A pool cleaner's hose must turn freely on top of it without end, while leaves and pebbles up to 12 mm pass through. The joint turns in a neck with a 38.9 mm bore, 14 mm long and 44 mm across at the top, where a 1 mm plastic thrust washer lies; a rotor spins 20.9 mm below that top, and a separate retaining ring, 3 mm high, will go on from below. Above, it takes the female cuff of a 38 mm sectional hose, 38.1 mm at its mouth with a taper of 0.9 degrees a side. Suction of 0.3 bar draws it inward, lifting by the hose pulls it out with 20 N, and 40,000 are made a year for use in chlorinated water.

Suction acts on the 38.4 mm stem with 35 N (0.03 MPa x 1,158 mm²), always inward. So a 44 mm flange on the washer takes the thrust and makes the seal, at only about 0.1 MPa. The stem can then run with 0.5 mm of play, which sand is less likely to jam.

The retaining ring works only when someone lifts the cleaner. It snaps into a groove 0.6 mm deep, over a tapered foot. On that shoulder 20 N make 0.3 MPa (20 / 71 mm²). The foot ends 18.8 mm below the neck's top, 2 mm clear of the rotor.

The spigot is 38.1 mm where the cuff's mouth sits and tapers with it, so the hose wedges on by hand. Walls of about 2.2 mm leave a 33 mm bore, far wider than the dirt.

Acetal slides well on the washer. One core forms the whole bore, and side cores form stem and groove.

The model, in build123d:

```python
"""Swivel. Suction draws it into the neck, and its flange runs on the thrust washer; the collar at its foot only keeps it from being pulled out. z runs up the swivel's axis from the level of the cleaner's wheel axle, and the neck's top lies at 53."""

import math
from build123d import *

RIB = 2.0
PLAY = 0.3  # end float of moulded pieces
NECK_R = 22
NECK_TOP = 53
NECK_L = 14
STEM_R = 19.2
WASHER_T = 1
SPIGOT_D, SPIGOT_TAPER, SPIGOT_TOP = 38.1, 0.9, 90  # takes the female cuff of a 38 mm (1 1/2 in) sectional pool hose; the size is that at the cuff's mouth
FLANGE_H = 3.5
RING_H = 3
RING_SNAP = 0.6
BEAD_L = 1.5
CUFF_Z = 70.5


def outline(corners, inset=0.0):
    """A polygon through corners (u, v) or (u, v, radius), its sides moved in by inset."""
    points = [Vector(*c[:2]) for c in corners]
    sense = math.copysign(1, sum(a.cross(b).Z for a, b in zip(points, points[1:] + points[:1])))
    bends = []
    for k, point in enumerate(points):
        come, go = (point - points[k - 1]).normalized(), (points[(k + 1) % len(points)] - point).normalized()
        turn = math.atan2(come.cross(go).Z, come.dot(go))
        left = Vector(-(come + go).Y, (come + go).X).normalized()
        point = point + left * (sense * inset / math.cos(turn / 2))
        radius = max(corners[k][2] - inset * sense * math.copysign(1, turn), 0.2) if len(corners[k]) > 2 else 0
        reach = radius * abs(math.tan(turn / 2))
        bends.append((point - come * reach, point + left * math.copysign(radius / math.cos(turn / 2) - radius, turn), point + go * reach))
    edges = []
    for bend, following in zip(bends, bends[1:] + bends[:1]):
        if (bend[0] - bend[2]).length > 1e-6:
            edges.append(Edge.make_three_point_arc(*bend))
        edges.append(Edge.make_line(bend[2], following[0]))
    face = Face(Wire(edges))
    return face if sense > 0 else -face


NECK_FOOT = NECK_TOP - NECK_L  # the shoulder under which the swivel's collar lies
FLANGE_Z = NECK_TOP + WASHER_T + 0.05
RING_Z = NECK_FOOT - PLAY - RING_H


def spigot_r(height):
    return SPIGOT_D / 2 - (height - CUFF_Z) * math.tan(math.radians(SPIGOT_TAPER))


foot, top, r = RING_Z - BEAD_L, FLANGE_Z + FLANGE_H, STEM_R
with BuildPart() as swivel:
    with BuildSketch(Plane.XZ):
        stem = [(r - RING_SNAP - 0.2, foot), (r, RING_Z - PLAY), (r, RING_Z), (r - RING_SNAP, RING_Z), (r - RING_SNAP, RING_Z + RING_H + 0.1), (r, RING_Z + RING_H + 0.1), (r, FLANGE_Z)]
        spigot = [(NECK_R, FLANGE_Z), (NECK_R - 0.1, top, 1), (spigot_r(top), top), (spigot_r(SPIGOT_TOP), SPIGOT_TOP, 0.8)]
        add(outline(stem + spigot + [(spigot_r(SPIGOT_TOP) - RIB - 0.2, SPIGOT_TOP, 0.5), (r - RIB - 0.05, foot, 0.5)]))
    revolve(axis=Axis.Z)

result = swivel.part
```
